- Connects a plastic hose, 9 mm outside and 7 mm inside, to a metal block. M3 × 8 screws with 5.6 mm heads are blown through it one after another.
- One machine has two: at one the screws leave the hose, at the other they enter it. The same part must serve both.
- Datum: the floor of the block's seat.
- Seat: 7 mm bore, 5 mm deep. The screw's way goes on from its floor at 6 mm.
- The hose is pushed on by hand and must hold against the blowing air. It is renewed now and then; the joint to the block is permanent.
- No edge may catch a screw in either direction.
- Free length outside the block: 20 mm.
- 400 a year.

Screws strike the bore all day and the wall has to be thin, so the stub is turned from 304 stainless bar.

Its body is 6.96 mm across and slips into the 7 mm seat, where retaining compound holds it. The bore is 6 mm, the same as the block's. The hose is 7 mm inside, so over the last 6 mm the bore opens from 6 to 7 mm. A screw coming out of the hose meets a gentle funnel, and one going into it meets no edge. That lets one part serve both ends.

Outside, a barb rises to 8.2 mm, which stretches the hose by 1.2 mm, and tapers to 7.5 mm at the mouth so the hose starts more easily. Behind the barb is a square shoulder that the hose grips. The wall at the mouth is only 0.25 mm, which the hose supports from outside. The stub is 19 mm long and stands 14 mm out of the block. The mouth is bored in a second chucking.

The model, in build123d:

```python
"""Hose stub. The screw hose is pushed over its barb; its mouth opens to the hose's bore, so that no screw meets a step."""

import math
from build123d import *

SLIP = 0.04  # comes off a spigot that is pushed in by hand
NOSE_BORE = 6
INLET_D = 7
INLET_L = 19


def outline(*points):
    """A closed sketch through the points; a third number rounds that corner."""
    with BuildSketch() as sketch:
        Polygon(*[p[:2] for p in points], align=None)
        for x, y, r in [p for p in points if len(p) > 2 and p[2]]:
            fillet(min(sketch.vertices(), key=lambda v: math.hypot(v.X - x, v.Y - y)), r)
    return sketch.sketch


def laid(sketch, axis, at):
    """A sketch laid square to an axis: it reads (x, y) along z, (x, z) along y and (y, z) along x."""
    return {"z": Plane.XY.offset(at), "y": Plane.XZ.offset(-at), "x": Plane.YZ.offset(at)}[axis] * sketch


def turned(*profile, mode=Mode.ADD):
    """A body of revolution about z, from its (radius, z) profile."""
    revolve(laid(outline(*profile), "y", 0), Axis.Z, mode=mode)


r, barb = (INLET_D - SLIP) / 2, INLET_L - 6
with BuildPart() as stub:
    turned((NOSE_BORE / 2, 0), (r - 0.2, 0), (r, 0.5), (r, barb), (4.1, barb), (3.75, INLET_L), (INLET_D / 2, INLET_L), (NOSE_BORE / 2, barb))

result = stub.part
```
